Inside the plastic-clad steering arm of a pedestrian stacker runs one straight load-bearing member. Heights are along the arm, from its lowest bolt.

- Foot: two 8 mm steel plates, 30 mm apart, hold it from left and right with M8 bolts at 0 and 50. They reach up to about 69.
- Top: a cast handle bow has a slot 30.6 wide and open to the rear; the member lies on its floor. Two M6 x 12 button-head screws, 10.5 across the head, go into that floor at 400 and 480.
- M6 screws for the covers pass from back to front at 39, 61, 180, 250 and 532.
- A switch unit begins at 583. Its 6 mm lead must run down inside.
- Load: 400 N forward on a grip, at 611 high and 130 off the middle.
- 200 a year.

A square tube fits all of this: flat sides for the foot plates, a flat front for the bow, and a protected way for the lead. It is 30 x 30 x 3 mm S235, sawn to 568 mm, drilled and powder coated.

The worst section is at the cover screw at 61, where the 6.6 mm holes weaken front and back. There 400 N x 550 mm = 220 N m acts on about 2,000 mm³, or 110 MPa. The lead keeps a 24 mm bore, which the cover screws cross only in the middle.

The bow's screws are short, so their heads must sit inside the tube. The back wall therefore has 11.5 mm holes that let the heads through, and they clamp only the front wall against the bow. Long screws through both walls would squeeze the tube.

It ends at 550, 33 mm below the switch unit, which leaves the lead room to turn in.

CAD program (build123d, mm):

```python
"""Spine. z runs up along the arm, and z = 0 lies 60 mm above its lowest bolt; the back looks toward +y."""

import math
from build123d import *

SPINE = 30
SPINE_T = 3
SPINE_Z = (-78, 490)
SPINE_BOLT_Z = (-60, -10)
LOWER_SCREW_Z = (-21, 1)
UPPER_SCREW_Z = (120, 190)
BOW_SCREW_Z = (340, 420)
HEAD_SCREW_Z = 472
CUT = Mode.SUBTRACT
RIGHT = (1, 0, 0)
FORE = (0, -1, 0)
AFT = (0, 1, 0)
FOOTED = (Align.CENTER, Align.CENTER, Align.MIN)
CLEAR = {3: 3.4, 4: 4.5, 5: 5.5, 6: 6.6, 8: 9, 10: 11, 12: 13.5, 16: 17.5}


def outline(*points, on=Plane.XY):
    """A face through corners (u, v) or (u, v, radius)."""
    spots, legs = [Vector(p[0], p[1]) for p in points], []
    for k, p in enumerate(spots):
        radius = points[k][2] if len(points[k]) > 2 else 0
        a, b = (spots[k - 1] - p).normalized(), (spots[(k + 1) % len(spots)] - p).normalized()
        half = math.radians(a.get_angle(b)) / 2
        reach = radius / math.tan(half)
        legs.append((p + a * reach, p + (a + b).normalized() * (radius / math.sin(half) - radius) if radius else None, p + b * reach))
    edges = []
    for (start, middle, end), following in zip(legs, legs[1:] + legs[:1]):
        if middle:
            edges.append(Edge.make_three_point_arc(start, middle, end))
        if (following[0] - end).length > 1e-6:
            edges.append(Edge.make_line(end, following[0]))
    face = Face(Wire(edges))
    return on * (face if face.normal_at().Z > 0 else -face)


def rounded(u0, u1, v0, v1, radius=0, on=Plane.XY):
    return outline((u0, v0, radius), (u1, v0, radius), (u1, v1, radius), (u0, v1, radius), on=on)


def facing(point, way, x_dir=None):
    """A place at the point whose z axis runs along way."""
    return Location(Plane(point, x_dir=x_dir or (AFT if abs(Vector(way).normalized().X) > 0.99 else Vector(RIGHT) - Vector(way).normalized() * Vector(way).normalized().X), z_dir=way))


def boss(d, length, way, *points, mode=Mode.ADD):
    with Locations(*[facing(p, way) for p in points]):
        Cylinder(d / 2, length, align=FOOTED, mode=mode)


def holes(d, depth, way, *points):
    boss(d, depth, way, *points, mode=CUT)


def slab(face, start, end, mode=Mode.ADD):
    """Extrudes a face that lies on a main plane from start to end along the axis across it."""
    way = Vector(*(abs(round(v)) for v in face.normal_at()))
    extrude(face.moved(Location(way * start)), end - start, dir=way, mode=mode)


BUTTON = {3: 5.7, 4: 7.6, 5: 9.5, 6: 10.5, 8: 14}

inside = SPINE / 2 - SPINE_T
with BuildPart() as tube:
    slab(rounded(-SPINE / 2, SPINE / 2, -SPINE / 2, SPINE / 2, 4), *SPINE_Z)
    slab(rounded(-inside, inside, -inside, inside, 1), *SPINE_Z, CUT)
    holes(CLEAR[8], SPINE, RIGHT, *[(-SPINE / 2, 0, z) for z in SPINE_BOLT_Z])
    holes(CLEAR[6], SPINE, FORE, *[(0, SPINE / 2, z) for z in LOWER_SCREW_Z + UPPER_SCREW_Z + BOW_SCREW_Z + (HEAD_SCREW_Z,)])
    holes(BUTTON[6] + 1, SPINE_T, FORE, *[(0, SPINE / 2, z) for z in BOW_SCREW_Z])  # these screws pass the back wall, and clamp the front one

result = tube.part
```
